A pneumatic marking stylus needs the piston that drives its carbide pin, a few hundred strokes a second, on 3 to 5 bar of workshop air. It runs in a hardened, ground 10 mm bore; with depths taken from its top face at rest, where it seals against a rubber ring of 7 mm inside diameter and 2 mm cord, an exhaust groove begins at 1.1 mm and must open after 0.8 mm of travel, and a steel floor with an 8.5 mm hole ends the 5 mm stroke at 20 mm. A return spring, 8.2 mm outside and 6.4 mm inside, pushes on the lower face, and the pin, 3.2 mm in diameter and 45 mm long, must reach 51.5 mm deep at rest and never work loose. 300 a year, plus spares.

The floor at 20 mm and the 5 mm stroke set the length at 15 mm. Edges are broken by only 0.3 mm: the top one is the valve edge, and with the groove at 1.1 mm it opens after exactly 0.8 mm.

The piston has no seal of its own, as friction would cost strike rate. It is ground to 9.97 mm, which leaves a gap of 0.015 mm a side. That does leak, as only the 0.8 mm between valve edge and groove holds the air back, and less as the piston moves. But the gap's 0.47 mm² is well under the 1.13 mm² of the body's 1.2 mm inlet jet, so the chamber still fills.

The pin is pressed 8.5 mm into a blind hole, until 36.5 mm of it stands out, which places its tip at 51.5 mm. That length must be set in the press: the ledge at 8.5 mm is only 0.09 mm wide, and the pin's chamfered end would slip 0.2 mm past it. The hole is ground 0.015 mm under the pin's size. That press fit puts roughly 670 MPa of hoop stress round the hole, too much for soft steel but easy for hardened 100Cr6, which also stands the sliding and the blows on the floor.

It is turned, hardened, then ground outside and in the pin's seat, so both run true. With its pin it weighs about 14 g.

CAD program (CadQuery, mm):

```python
"""Piston. z = 0 is its lower face and z runs up; the top face, from which the brief takes its depths, is at z = 15.
PISTON_END and PIN_TIP are depths from the stylus body's shoulder, 18 above that top face at rest."""

import cadquery as cq

BORE_D = 10
PISTON_L, PISTON_END, PISTON_EDGE, PISTON_PLAY = 15, 33, 0.3, 0.03
PIN_D = 3.2
PIN_L = 45
PIN_TIP = 69.5
PIN_PRESS = 0.015

PIN_SEAT = PISTON_END - (PIN_TIP - PIN_L)

piston = (
    cq.Workplane("XY")
    .circle((BORE_D - PISTON_PLAY) / 2)
    .extrude(PISTON_L)
    .edges("%CIRCLE")
    .chamfer(PISTON_EDGE)
    .faces("<Z")
    .workplane()
    .hole(PIN_D - PIN_PRESS, PIN_SEAT)
    .faces("<Z")
    .workplane()
    .hole(PIN_D - 0.2, PIN_SEAT + 0.6)
)

result = piston
```
